Dry inside at 4 m depth (40 kPa), this part holds a pool robot's motors; 30,000 a year, without welding or potting. In mm from the pump axis at its rim (x across, y down, z outward), a cover closes it on a 3 mm O-ring with 3.5 screws at y=-43.5 (x=±21, ±60, ±100), y=81 (x=0, ±50, ±100) and x=±122.5 (y=18), and carries a motor 60 across that reaches z=-90.5. Two gear motors stand on a steel carrier at z=-85 (3.5 screws at x=±42, ±80, y=22; 4.1 locating hole and slot at x=±80, y=56); their 16 mm shafts leave sideways at y=50, z=-62 through seals 24 and 26 across, 7 wide, from x=±114.8, and a bearing with a 27 x 2.4 spigot and 2.9 screws at ±21.5 in z. Dowels of 13.8 from the chassis end at x=±118 (y=58, z=-25; y=-12, z=-36), each with a 3.5 screw.

Water pressure on the floor is the main load: 40 kPa over 226 x 105.5 mm is about 950 N. A bare 3.5 mm floor, taken as a strip over the short way, would see some 27 MPa for hours on end. Six outside ribs, 14 mm high, bring it to about 10 MPa, which glass-filled polypropylene carries. They also keep the floor from pushing the gear motors out of line, because the carrier rests on it.

It is one deep moulding, drafted toward the rim. The O-ring's groove is 2.3 mm deep, so the 3 mm cord is squeezed by 0.7 mm. All cover screws lie outside it.

Each shaft leaves through a stepped bore, smallest inside, so both seals and the bearing go in from outside and share one axis. Two pegs set the carrier to those bores. The dowels' sockets and their screw holes are closed at the inner end, so fixing the block to the chassis opens no path for water.

The model, in CadQuery:

```python
"""Motor housing."""

import math
import cadquery as cq

PILOT = 2.8
BOSS = 7.4
SMALL_PILOT = 2.3
SMALL_BOSS = 6
DRAFT = 0.6
DRIVE_IN_BLOCK = (50, -62)
BLOCK_WALL, BLOCK_X, BLOCK_Y, BLOCK_DEPTH, BLOCK_R = 3.5, 113, (-34, 71.5), 94, 5
BLOCK_FLANGE = 13.5
BLOCK_FLANGE_T = 4.2
CORD_GROOVE = (3.9, 2.3)
CORD_OFFSET = 3.4
BLOCK_SCREWS = [(x, BLOCK_Y[0] - 9.5) for x in (-100, -60, -21, 21, 60, 100)] + [(x, BLOCK_Y[1] + 9.5) for x in (-100, -50, 0, 50, 100)] + [(x * (BLOCK_X + 9.5), 18) for x in (-1, 1)]
BLOCK_MOUNTS = [(58, -25), (-12, -36)]
MOUNT_D = 13.8
MOUNT_X = (118, 128.5, 153)
FLOOR_RIBS_X, FLOOR_RIB_H = (14, 42, 80), 14  # against the water's pressure
BLOCK_GATE = (0, 18)
SEAL_W = 7
DRIVE_SEAL = (16, 24, 26)
SEAL_LEAD = (0.4, 1.1)  # at the mouth of each seat
DRIVE_SEAL_X = 114.8
BEARING_D = 27
BEARING_SPIGOT = 2.4
BEARING_SCREW_R = 21.5
STEEL_T = 2
CARRIER_Z = -85
CARRIER_SCREWS = [(side * x, 22) for side in (-1, 1) for x in FLOOR_RIBS_X[1:]]
CARRIER_PEGS = [(side * FLOOR_RIBS_X[2], 56) for side in (-1, 1)]
CARRIER_PEG_D = 4
UP, DOWN = (0, 0, 1), (0, 0, -1)
OUT, IN = (1, 0, 0), (-1, 0, 0)


def tan(degrees):
    return math.tan(math.radians(degrees))


def peg(at, way, d, length, draft=0):
    """A round pin, boss or hole; with draft it narrows along its way."""
    if draft:
        return cq.Solid.makeCone(d / 2, d / 2 - length * tan(draft), length, cq.Vector(*at), cq.Vector(*way))
    return cq.Solid.makeCylinder(d / 2, length, cq.Vector(*at), cq.Vector(*way))


def pilot(at, way, d, length):
    """A cored hole for a thread-forming screw, d across where the thread grips."""
    return peg(at, way, d + 0.1, length, DRAFT)


def turned(profile, plane, origin):
    """A profile of (radius, height) corners revolved about the plane's y axis."""
    return cq.Workplane(plane, origin=origin).polyline(profile).close().revolve(360, (0, 0, 0), (0, 1, 0))


BLOCK_LEAN = BLOCK_DEPTH * tan(DRAFT)
SEAL_BOSS_END = DRIVE_SEAL_X + 2 * SEAL_W + BEARING_SPIGOT
BEARING_SCREWS = [(DRIVE_IN_BLOCK[0], DRIVE_IN_BLOCK[1] + way * BEARING_SCREW_R) for way in (-1, 1)]
(y0, y1), floor = BLOCK_Y, -BLOCK_DEPTH - BLOCK_WALL
y_middle = (y0 + y1) / 2


def block_outline(z, grow):
    """The outline of the block's floor, moved outward, at a height."""
    wire = cq.Workplane("XY", origin=(0, y_middle, z)).rect(2 * (BLOCK_X + grow), y1 - y0 + 2 * grow).val()
    return wire.fillet2D(BLOCK_R + grow, wire.Vertices())


def block_room(grow=0):
    return cq.Solid.makeLoft([block_outline(-BLOCK_DEPTH - grow, grow), block_outline(0, BLOCK_LEAN + grow)], True)


def floor_rib(x):
    """An upright rib under the floor, which thins away from its root."""
    arch = [(y0, floor + 1), (y0, floor - 1.5), (y0 + 32, floor - FLOOR_RIB_H), (y1 - 32, floor - FLOOR_RIB_H), (y1, floor - 1.5), (y1, floor + 1)]
    back, reach = 1.1, FLOOR_RIB_H + 0.1
    root, tip = 1.3 + back * tan(DRAFT), 1.3 - reach * tan(DRAFT)
    wedge = [(root, floor + back), (tip, floor - reach), (-tip, floor - reach), (-root, floor + back)]
    return (
        cq.Workplane("YZ", origin=(x, 0, 0)).polyline(arch).close().extrude(2.6, both=True)
        .intersect(cq.Workplane("XZ", origin=(x, 0, 0)).polyline(wedge).close().extrude(300, both=True))
    )


def mount_socket(y, z):
    """A ring that takes a dowel, round the boss for its screw; heights run outward from the dowel's tip."""
    length, r = MOUNT_X[1] - MOUNT_X[0], MOUNT_D / 2 + 0.05
    lean = length * tan(DRAFT)
    section = [(0, -3), (r + 2.8, -3), (r + 2.6, length), (r + lean + 0.5, length), (r + lean, length - 0.8), (r, -0.4), (BOSS / 2, -0.4), (BOSS / 2 - lean, length), (0, length)]
    return turned(section, "YX", (MOUNT_X[0], y, z)).cut(cq.Workplane(obj=pilot((MOUNT_X[1], y, z), IN, PILOT, length + 0.5)))


def drive_bores():
    """The shaft's way, a step for each lip seal and one for the bearing, and the holes for its screws."""
    flare, length = SEAL_LEAD
    bores = [d - 0.05 for d in (*DRIVE_SEAL[1:], BEARING_D)]
    ends = (SEAL_W, 2 * SEAL_W, 2 * SEAL_W + BEARING_SPIGOT)
    profile = [(0, 0)]
    for d, start, end in zip(bores, (0, *ends), ends):
        profile += [(d / 2, start), (d / 2, end - length), (d / 2 + flare, end)]
    profile += [(profile[-1][0], ends[-1] + 15), (0, ends[-1] + 15)]
    bore = turned(profile, "YX", (DRIVE_SEAL_X, *DRIVE_IN_BLOCK))
    bore = bore.union(cq.Workplane(obj=peg((BLOCK_X - 1, *DRIVE_IN_BLOCK), OUT, DRIVE_SEAL[0] + 1.5, 30)))
    for p in BEARING_SCREWS:
        bore = bore.union(cq.Workplane(obj=pilot((SEAL_BOSS_END, *p), IN, SMALL_PILOT, 14)))
    return bore


# block and flange
flange = cq.Solid.makeLoft(
    [
        block_outline(-BLOCK_FLANGE_T, BLOCK_WALL),
        block_outline(0.3 - BLOCK_FLANGE_T, BLOCK_FLANGE),
        block_outline(0, BLOCK_FLANGE),
    ],
    True,
)
housing = cq.Workplane(obj=block_room(BLOCK_WALL)).union(cq.Workplane(obj=flange))
for x, y in BLOCK_SCREWS:
    housing = housing.union(cq.Workplane(obj=peg((x, y, -1), DOWN, BOSS - 0.4, 12, DRAFT)))

# bosses, sockets and ribs, the same on both sides
boss_length = SEAL_BOSS_END - BLOCK_X - 2
features = [cq.Workplane(obj=peg((BLOCK_X + 2, *DRIVE_IN_BLOCK), OUT, BEARING_D + 5.4, boss_length, DRAFT))]
features += [mount_socket(*p) for p in BLOCK_MOUNTS]
features += [floor_rib(x) for x in FLOOR_RIBS_X]
features += [cq.Workplane(obj=peg((BLOCK_X + 2, *p), OUT, SMALL_BOSS + 0.3, boss_length, DRAFT)) for p in BEARING_SCREWS]
for feature in features:
    housing = housing.union(feature).union(feature.mirror("YZ"))
housing = housing.union(cq.Workplane(obj=peg((*BLOCK_GATE, floor), DOWN, 5.4, FLOOR_RIB_H, DRAFT)))  # the stump of the sprue

# the room inside and the groove for the cord
width, depth = CORD_GROOVE
groove = cq.Solid.extrudeLinear(
    block_outline(0, BLOCK_LEAN + CORD_OFFSET + width / 2),
    [block_outline(0, BLOCK_LEAN + CORD_OFFSET - width / 2)],
    cq.Vector(0, 0, -depth),
)
housing = housing.cut(cq.Workplane(obj=block_room())).cut(cq.Workplane(obj=groove))

# supports for the carrier
r = CARRIER_PEG_D / 2
carrier_peg = [(0, -BLOCK_DEPTH), (r + 0.3, -BLOCK_DEPTH), (r + 0.2, CARRIER_Z), (r, CARRIER_Z), (r, CARRIER_Z + STEEL_T), (r - 0.6, CARRIER_Z + STEEL_T + 1), (0, CARRIER_Z + STEEL_T + 1)]
for x, y in CARRIER_SCREWS:
    housing = housing.union(cq.Workplane(obj=peg((x, y, -BLOCK_DEPTH), UP, BOSS, BLOCK_DEPTH + CARRIER_Z, DRAFT)))
    # the carrier lies on these ribs
    rib = cq.Workplane("XY", origin=(x, y_middle, -BLOCK_DEPTH)).rect(2.4, y1 - y0 + 2).extrude(BLOCK_DEPTH + CARRIER_Z, taper=1)
    housing = housing.union(rib)
for x, y in CARRIER_PEGS:
    housing = housing.union(turned(carrier_peg, "XZ", (x, y, 0)))

# screw holes and drive bores
for x, y in CARRIER_SCREWS:
    housing = housing.cut(cq.Workplane(obj=pilot((x, y, CARRIER_Z), DOWN, PILOT, 9)))
for x, y in BLOCK_SCREWS:
    housing = housing.cut(cq.Workplane(obj=pilot((x, y, 0), DOWN, PILOT, 11)))
bores = drive_bores()
housing = housing.cut(bores).cut(bores.mirror("YZ"))

result = housing
```
